Exhaust must leave our outdoor generator upward, away from people walking past. This pipe takes it from the muffler out through the roof. We build 600 sets a year, with one pipe in each.

Heights are from the concrete pad, on the pipe's vertical axis.
- Muffler: a lying drum, 220 mm across, of 1.5 mm sheet, with its axis at 350 mm. The pipe enters from above, into the last chamber. Up to 16 mm of water can stand at the bottom there.
- Stay: a thin strip at 1,250 mm steadies the pipe and can flex up and down.
- Roof: its top is at 1,473 mm. The opening reaches at least 48 mm from the axis all round.
- Rain cap: a bought clamp-on type for 76 mm tube. Its flap closes on the pipe's end, which must stand just above the roof.

Allow for the metal warming by 450 K. Hot gas, condensate and sea air all reach the pipe.

The muffler's outlet lies directly below the roof opening, so a straight tube does the job and only has to be sawn to length. Stainless 304 resists the heat and the condensate without a coating. Salt air stains it brown and pits it slightly, which the wall can bear; close to the shore, 316L tube of the same size lasts longer.

The rain cap sets the outside at 76 mm. The wall is 1.5 mm, equal to the muffler's sheet, so both edges of the weld melt evenly.

The pipe is 1,126 mm long, from 350 to 1,476 mm. Its top stands 3 mm above the roof, so the flap closes clear of the sheet. Its lower end stops at the muffler's axis, about 108 mm above the bottom. That is far above the standing water and leaves the gas a wide way in.

When hot, the pipe grows by 1,126 × 17 × 10⁻⁶ × 450 = 8.6 mm. It is free to rise through the roof, with at least 10 mm of room all round when cold, and the stay bends with it.

The part in FreeCAD (millimetres):

```python
"""Tail pipe, upright. Its lower end is at z = 0, which is 350 mm above the pad."""

import FreeCAD as App
import Part
from FreeCAD import Vector

EXHAUST_D = 76
EXHAUST_WALL = 1.5
MUFFLER_Z = 350
TAIL_TOP = 1476
TAIL_L = TAIL_TOP - MUFFLER_Z

length = TAIL_L

outer = Part.makeCylinder(EXHAUST_D / 2, length)
bore = Part.makeCylinder(EXHAUST_D / 2 - EXHAUST_WALL, length)

result = outer.cut(bore)
Part.show(result)
```
